The back of a benchtop chiller lets out the condenser's hot air and holds the sockets. In mm: x from the middle, y back from the front, z up from the bench.

- Outer face at y = 383.8. Against it lie the side panels, with M4 screws at (±131, z = 90.5 and 410.5), and the lid, at (±117, 467).
- It stands on a floor at z = 43.1, with screws from below at (±60, y = 373.8). The floor ends at y = 381, and its side rims begin to curve up at x = ±134.7. The lid's underside is at z = 493.8.
- Condenser fins in front of it: x = -97 to 111, z = 51 to 261. Electrics above z = 270 need some air.
- No air opening may admit a 12 mm finger.
- Tank fittings pass through and must not load it: diameter 17 at (-49, 477) and (-88, 477), 15 at (-62, 396.5), 22 at (-62, 293.5).
- Snap-in mains inlet, 27 × 31, at (103.5, 376.5); data socket, 23.6 diameter, at (104, 328.5), with M3 screws at (113.5, 340.5) and (94.5, 316.5).
- The panel must be earthed, and pass the earth on to the lid: pressed-in M4 studs at (131, 302) and, in the top rim, at (110, y = 373.8).
- 1,500 a year.

Air has to leave freely through a wall that keeps fingers out. I make it from 1.21 mm DC01 steel, laser cut, bent and powder coated; the laser cuts slots and socket holes in one setting.

Behind the fins lie 13 rows of two slots, each 103 × 11.5 mm. They open 26 × 103 × 11.5 = 30,800 mm², about 70 % of the fins' face of 208 × 210 mm. The 11.5 mm height stops a 12 mm finger, and 4.9 mm of steel remains between rows. Four slots, 6 mm high, air the electrics.

Holes round the tank fittings are 2 mm larger in radius, so a pull on a hose does not reach the panel. The inlet's cut-out is 0.2 mm oversize for the powder coat.

Top and foot are bent 18 mm forward. They stiffen the sheet, and the foot takes the screws from the floor. The foot is narrowed to x = ±132.8 to clear the floor's rims. The sheet is too thin for M4 threads, so the screw points are 5.4 mm holes for pressed-in nuts. The earth studs are pressed into 4 mm holes, and toothed washers under their leads bite through the powder coat.

CAD program (FreeCAD, mm):

```python
"""Rear panel."""

import FreeCAD as App
import Part
from FreeCAD import Vector

X, Y, Z = Vector(1, 0, 0), Vector(0, 1, 0), Vector(0, 0, 1)
LEFT, RIGHT = -1, 1
HAND = {LEFT: "Left", RIGHT: "Right"}
T, BASE_T = 1.21, 1.9  # 18 and 14 gauge
COAT = 0.2  # the inlet's cut-out is this much larger, for the powder coat
HALF = 140
DEPTH = 385
BOTTOM = 40
SIDE_TOP = 460
REAR_Y, REAR_HALF, REAR_TOP, REAR_RIM = DEPTH - T, 137.5, 492, 18
BASE_Z = BOTTOM + T
BASE_HALF = 138.5
FLOOR = BASE_Z + BASE_T
REAR_FIX_X = 131
VENT_X, VENT_W, VENT_BAR = 8, 103, 6
VENTS = [(59, 11.5, 16.4, 13), (418, 6, 10, 2)]  # lowest row, height, pitch, rows
PORT_X, PORT_Z = {"in": -49, "out": -88}, 477
STUB_X, OVERFLOW_Z, DRAIN_Z = -62, 396.5, 293.5
KNOCKOUT_X, KNOCKOUT_D = 90, 13.5
INLET_AT = (103.5, 376.5)
INLET_HOLE = (27, 31)
DATA_AT, DATA_HOLE, DATA_SCREWS = (104, 328.5), 24, [(9.5, 12), (-9.5, -12)]  # D-size flange
STUB_PLAY = 2  # round the tank's fittings, where they pass the panel
SOCKET_D = 22
BARB_COLLAR = 15
PORT_D = 17
EARTH_HOLE = 4
PRESSED_EARTHS = {  # point, way
    "rear": (Vector(REAR_FIX_X, REAR_Y - T, 302), -Y),  # the side's lap hides its head
    "lid bond": (Vector(110, REAR_Y - 10, REAR_TOP - T), -Z),
}
CLINCH = 5.4
FIXINGS = {  # points, way, grip
    "lid": ([(x, REAR_Y, 467) for x in (-117, 117)], Y, T),
    "rear": ([(x, REAR_Y - 10, FLOOR) for x in (-60, 60)], -Z, BASE_T),
}
for s, hand in HAND.items():
    FIXINGS[f"{hand} side rear"] = ([(s * REAR_FIX_X, REAR_Y, z) for z in (90.5, 410.5)], Y, T)


def block(xs, ys, zs):
    size = [max(span) - min(span) for span in (xs, ys, zs)]
    return Part.makeBox(*size, Vector(min(xs), min(ys), min(zs)))


def rod(point, way, d, length):
    return Part.makeCylinder(d / 2, length, point, way)


def hole(point, way, d, reach=2.5):
    return rod(Vector(point) - way * reach, way, d, 2 * reach)


def window(at, size):
    """Rectangular cutter through the panel, centred on (x, z)."""
    (x, z), (w, h) = at, size
    return block((x - w / 2, x + w / 2), (REAR_Y - 2 * T, REAR_Y + T), (z - h / 2, z + h / 2))


def bore(at, d):
    """Round cutter through the panel, centred on (x, z)."""
    return rod(Vector(at[0], REAR_Y - 2 * T, at[1]), Y, d, 3 * T)


def envelope(inset, radius):
    """Block over the panel and its rims, rounded along the two bends."""
    box = block((-REAR_HALF, REAR_HALF), (REAR_Y - REAR_RIM, REAR_Y - inset), (FLOOR + inset, REAR_TOP - inset))
    bends = [e for e in box.Edges
             if abs(e.CenterOfMass.x) < 0.01 and abs(e.CenterOfMass.y - (REAR_Y - inset)) < 0.01]
    return box.makeFillet(radius, bends)


panel = envelope(0, 2 * T).cut(envelope(T, T))

cuts = []
for side in HAND:  # the foot clears the rims of the base
    cuts.append(block((side * (BASE_HALF - 3 * BASE_T), side * HALF), (REAR_Y - REAR_RIM, REAR_Y - 2 * T), (FLOOR, FLOOR + T)))

for lowest, height, pitch, rows in VENTS:
    vent = window((VENT_X, lowest), (VENT_W, height))
    vent = vent.makeFillet(0.6, [e for e in vent.Edges if abs(e.Length - 3 * T) < 0.01])
    for i in (-1, 1):
        for row in range(rows):
            cuts.append(vent.translated(Vector(i * (VENT_W + VENT_BAR) / 2, 0, row * pitch)))

for at, d in [*(((x, PORT_Z), PORT_D) for x in PORT_X.values()), ((STUB_X, OVERFLOW_Z), BARB_COLLAR), ((STUB_X, DRAIN_Z), SOCKET_D)]:
    cuts.append(bore(at, d + 2 * STUB_PLAY))

cuts.append(bore(DATA_AT, DATA_HOLE))
for x, z in DATA_SCREWS:
    cuts.append(bore((DATA_AT[0] + x, DATA_AT[1] + z), 3.2))

cuts.append(window(INLET_AT, [size + COAT for size in INLET_HOLE]))
for x in (-128.5, 128.5):
    cuts.append(window((x, SIDE_TOP - 2), (5, 5)))

knockout = (KNOCKOUT_X, PORT_Z)
ring = bore(knockout, KNOCKOUT_D).cut(bore(knockout, KNOCKOUT_D - 2 * T))
cuts += ring.cut(window(knockout, (1.5, KNOCKOUT_D + 1))).Solids
for x in (-9.5, 9.5):
    cuts.append(bore((KNOCKOUT_X + x, PORT_Z), 2.4))

for points, way, grip in FIXINGS.values():
    for point in points:
        cuts.append(hole(point, way, CLINCH, grip + 1))
for point, way in PRESSED_EARTHS.values():
    cuts.append(hole(point, way, EARTH_HOLE))

result = panel.cut(cuts)
Part.show(result)
```
